Thin spring blades peel dough off two rollers in a pasta machine. Each blade is bent into an L, and its flange needs a support over the whole width, so that the tip presses in the middle too.

Measure from the blade's heel, on the middle of its 0.3 mm sheet. The flange runs level, backward from the heel.

- The flange is 11.7 mm long; the heel's bend ends 0.6 mm behind the heel. A laser seam along the flange's far edge joins it to the support.
- The longer blade's tip is 12.9 mm ahead and 15.3 mm up. The roller pushes it forward and down, 40° below level, with up to 0.35 N per mm of width.
- Side plates 150 mm apart and 1.2 mm thick have two 3 mm holes each, 2.7 and 9.7 mm behind the heel and 0.9 mm down.
- Dough and flour reach the support, which is only brushed.
- Two per machine: 200,000 a year.

The blade's push mainly twists its support. Its line passes about 25 mm from the middle of a strip under the flange, so 0.35 N/mm gives 8.6 N·mm on each millimetre of width.

A flat strip of 11 × 1.5 mm has a torsion constant of 11 × 1.5³/3 = 12.4 mm⁴. Held at both ends, it twists 8.6 × 150²/(8 × 77,000 × 12.4) = 0.025 rad, or 1.5°, at mid-span. The 0.3 mm flange by itself would twist more than a hundred times as far.

The push's downward part, 0.35 × sin 40° = 0.225 N/mm, also bends the strip. Bare and free to tilt at its ends, it would sag 5 × 0.225 × 150⁴/(384 × 200,000 × 3.1) = 2.4 mm. The welded blade prevents that: it stands on edge, 20 mm deep, and leaves a few tenths of a millimetre at most. So the seam must run the whole width.

Stainless 430 needs no coating beside food. A progressive die blanks the strip, and tumbling takes off the burrs. Its front edge starts 0.7 mm behind the heel, clear of the bend.

Two tabs at each end, 7 mm apart, take the twist into the plates. They are 2.5 mm wide, so their diagonal of 2.95 mm fits the 3 mm holes.

The model, in FreeCAD:

```python
"""Scraper bar. It holds a scraper's flange all along, so that the blade presses nearly as hard in the middle as at the ends.

The origin is the middle of the bar's front edge, 0.7 mm behind the blade's heel and 0.9 mm below it.
X points forward, Y up and Z along the roller.
"""

from math import sqrt
import FreeCAD as App
import Part
from FreeCAD import Vector

WIDTH = 150
TAB_FIT, TAB_L, TAB_LEAD, STOUT_HOLE = -0.05, 1.5, 0.6, 3
BAR_T = 1.5
BAR_W = 11


def tab_width(t, hole, fit=TAB_FIT):
    """A tab's diagonal is its hole's diameter plus the fit."""
    return sqrt((hole + fit) ** 2 - t ** 2)


tab_w = tab_width(BAR_T, STOUT_HOLE)
tab_len = WIDTH + 2 * TAB_L
tab = Part.makeBox(tab_w, BAR_T, tab_len, Vector(-tab_w / 2, -BAR_T / 2, -tab_len / 2))
tab = tab.makeChamfer(TAB_LEAD, [e for e in tab.Edges if abs(e.tangentAt(e.FirstParameter).y) > 0.99])

piece = Part.makeBox(BAR_W, BAR_T, WIDTH, Vector(-BAR_W, -BAR_T / 2, -WIDTH / 2))
for along in (2, BAR_W - 2):
    piece = piece.fuse(tab.translated(Vector(-along, 0, 0)))

result = piece.removeSplitter()
Part.show(result)
```
